Inside a wall-mounted car charger, the mains supply joins the electronics through a plug pair lying on the floor. Ribs only 4 mm high stop the pair pulling apart, so it must not lift when its stiff 10 mm² cores push. Design a keeper that an electrician works by hand, without tools.

Datum: the axis of a post on the floor.

- Pair: its side face is 20.2 mm from the axis. Its waist is 15 mm high and 26 mm long, between ends 24 mm high. Its far side, 52.2 mm from the axis, backs on ribs 15 mm high.
- Post: 6.4 mm across, 9.2 mm high, topped by a 9 mm washer.
- Two rails, 5 mm high, 21.4 mm over their outer faces, run from 6 mm on the pair's side to 22 mm beyond the post.
- A catch rib, 6.3 mm high and 14 mm wide, has its near face 34.3 mm beyond the post.
- Room: 55 mm beyond the post, 25 mm above the floor.
- Dry, beside mains parts, −25 to +65 °C.
- 30,000 needed yearly.

The keeper has to hold the pair down, stay put by itself and release by hand. One moulding in flame-retardant polycarbonate does all three: it insulates, and it is tough enough for a built-in spring latch.

A nose 2 mm thick reaches 7.8 mm over the waist, with 0.3 mm of air beneath and a sloped tip to find its way. The post runs in a slot 16.6 × 6.9 mm, which allows 10 mm of travel. Drawn back, the nose clears the pair by 2.2 mm. The washer spans the slot and holds the keeper down, and the side walls run outside the rails. A fin above the nose gives the thumb a hold.

The latch arm is 14 mm wide and 2.4 mm thick, with its tooth 22 mm out. The tooth overlaps the rib by 1.2 mm. Lifting it over takes about 2300 × 14 × 2.4³ × 1.2 / (4 × 22³) = 12.5 N, and strains the arm by 0.9%. It rides up a ramp when closing; a finger lifts the free end to open it.

The model, in FreeCAD:

```python
"""Clip, in its closed place.

The origin is on the floor, 20 mm from the post's axis toward the pair; X points away from the pair, Z up.
"""

import math

import FreeCAD as App
import Part
from FreeCAD import Vector

DRAFT = 0.6
SHUT_OFF = 3
ROOT = 0.6
PAIR_H = 24
WAIST_H = 15
CLIP_L, CLIP_W, CLIP_H, CLIP_WALL, CLIP_TRAVEL, CLIP_POST = 32, 26, 9, 2, 10, 20
LATCH_L, LATCH_W, LATCH_T, LATCH_TOOTH = 30, 14, 2.4, 22
X, Y = Vector(1, 0, 0), Vector(0, 1, 0)


def tan(degrees):
    return math.tan(math.radians(degrees))


def rib(dx, dy, tip, draft=DRAFT):
    """A square rib or pocket along Z, dx by dy at its tip and wider toward its root."""
    more = tip * tan(draft)
    x, y = dx / 2, dy / 2
    wedge = Part.makeWedge(-x - more, 0, -y - more, -y, -x, x + more, tip, y + more, y, x)
    return wedge.rotated(Vector(0, 0, 0), X, 90)  # a wedge narrows along Y


def prism(points, axis, width=400):
    """A polygon extruded along the axis, half the width to each side."""
    face = Part.Face(Part.makePolygon(points + points[:1]))
    face.translate(axis * (-width / 2))
    return face.extrude(axis * width)


def clip_taper():
    """The leaning sides of the clip's nose and fin."""
    foot, head = (CLIP_W / 2 - 0.3 - z * tan(SHUT_OFF) for z in (0, PAIR_H))
    return prism([Vector(0, -foot, 0), Vector(0, foot, 0), Vector(0, head, PAIR_H), Vector(0, -head, PAIR_H)], X)


clip = rib(CLIP_L - 0.2, CLIP_W, CLIP_H).translated(Vector(CLIP_L / 2, 0, 0))
room = rib(CLIP_L, CLIP_W - 2 * CLIP_WALL, CLIP_H - CLIP_WALL).translated(Vector(CLIP_L / 2 + CLIP_WALL, 0, 0))
room = room.makeFillet(CLIP_WALL / 2, [e for e in room.Edges if e.CenterOfMass.z > 0.01])
clip = clip.cut(room)

# nose and thumb fin
nose, top = WAIST_H + 0.3, WAIST_H + 0.3 + CLIP_WALL
side = [(0.1, CLIP_H), (5, CLIP_H - 1), (5, CLIP_H), (2.6, CLIP_H), (2.2, top + 5), (0.5, top + 5), (0.3, top),
        (-8, top), (-8, nose + 0.8), (-6, nose), (0, nose)]
fin = prism([Vector(x, 0, z) for x, z in side], Y, 2 * CLIP_W)
for x, z, r in ((2.6, CLIP_H, CLIP_WALL / 2), (0.3, top, CLIP_WALL / 2), (0, nose, ROOT)):
    corner = Vector(x, 0, z)
    fin = fin.makeFillet(r, [e for e in fin.Edges if e.CenterOfMass.distanceToPoint(corner) < 0.01])
clip = clip.fuse(fin.common(clip_taper())).removeSplitter()

# latch
under, tooth, end = CLIP_H - LATCH_T, CLIP_L + LATCH_TOOTH, CLIP_L + LATCH_L
side = [(CLIP_L - 1, under), (tooth - 4, under), (tooth - 1, under - 1.5), (tooth, under - 1.5), (tooth, under),
        (end, under), (end, CLIP_H), (CLIP_L - 1, CLIP_H)]
clip = clip.fuse(prism([Vector(x, 0, z) for x, z in side], Y, LATCH_W)).removeSplitter()

# slot for the post
r = 6.9 / 2
middle, reach = CLIP_POST - CLIP_TRAVEL / 2, (CLIP_TRAVEL + 6.6) / 2
x1, x2 = middle - reach + r, middle + reach - r
slot = Part.Wire([
    Part.LineSegment(Vector(x1, -r, 0), Vector(x2, -r, 0)).toShape(),
    Part.Arc(Vector(x2, -r, 0), Vector(x2 + r, 0, 0), Vector(x2, r, 0)).toShape(),
    Part.LineSegment(Vector(x2, r, 0), Vector(x1, r, 0)).toShape(),
    Part.Arc(Vector(x1, r, 0), Vector(x1 - r, 0, 0), Vector(x1, -r, 0)).toShape(),
])
clip = clip.cut(Part.Face(slot).extrude(Vector(0, 0, CLIP_H)))

result = clip.removeSplitter()
Part.show(result)
```
